- One on each side of a damper's lower lug, to keep the damper centred in a prosthetic shin frame.
- Datum: the lug's side face, measured outward along the pin.
- A bronze bush stands 4 mm out of the lug, 14.04 mm outside and 12 mm inside.
- An 11.97 mm pin passes through.
- The aluminium frame's face is at 17.5 mm.
- The damper's body begins 12 mm above the pin's axis.
- Side load is light; the damper swings against the frame at every step, through 7.4 degrees at most.
- It must stay on the damper when the damper is taken out.
- Wet and gritty at times, no grease.
- 60 a year.

This piece rubs on an aluminium frame without grease, so I choose acetal, which slides dry and takes up little water. It is turned from rod.

At 17.35 mm long it leaves 0.15 mm to the frame, enough to swing freely with little side play. The first 4.5 mm are bored to 13.95 mm, a press fit of 0.09 mm over the bush. The spacer therefore comes out with the damper and can't drop into the leg. That bore is 0.5 mm deeper than the bush stands out, so the spacer seats on the lug and not on the bronze.

Beyond it the hole is 12.2 mm, clear of the pin. An outside of 18 mm leaves a 2 mm wall over the bush and stays well below the damper's body.

CAD program (FreeCAD, mm):

```python
"""Pivot spacer."""

import FreeCAD as App
import Part
from FreeCAD import Vector

LEAD_IN = 0.5
PIVOT_D = 12
ROOM_HALF = 30
LUG_HALF = 12.5
PIVOT_BUSH_D = 14
PIVOT_BUSH_OUT = 4
SPACER_D = 18


def half_section(outside, inside):
    """Half of a round piece's section, from lists of (diameter, z) that both run upward."""
    points = [Vector(d / 2, 0, z) for d, z in (*inside, *outside[::-1])]
    return Part.Face(Part.makePolygon(points + points[:1]))


def pin_profile(d, z0, z1):
    return ((d - 1, z0), (d, z0 + LEAD_IN), (d, z1 - LEAD_IN), (d - 1, z1))


def round_piece(outside, inside):
    """A turned piece."""
    return half_section(outside, inside).revolve(Vector(0, 0, 0), Vector(0, 0, 1), 360)


SPACER_L, SPACER_SEAT = ROOM_HALF - LUG_HALF - 0.15, PIVOT_BUSH_OUT + 0.5
SPACER = pin_profile(SPACER_D, 0, SPACER_L), ((PIVOT_BUSH_D + 0.6, 0), (PIVOT_BUSH_D - 0.05, LEAD_IN), (PIVOT_BUSH_D - 0.05, SPACER_SEAT), (PIVOT_D + 0.2, SPACER_SEAT), (PIVOT_D + 0.2, SPACER_L))

result = round_piece(*SPACER)
Part.show(result)
```
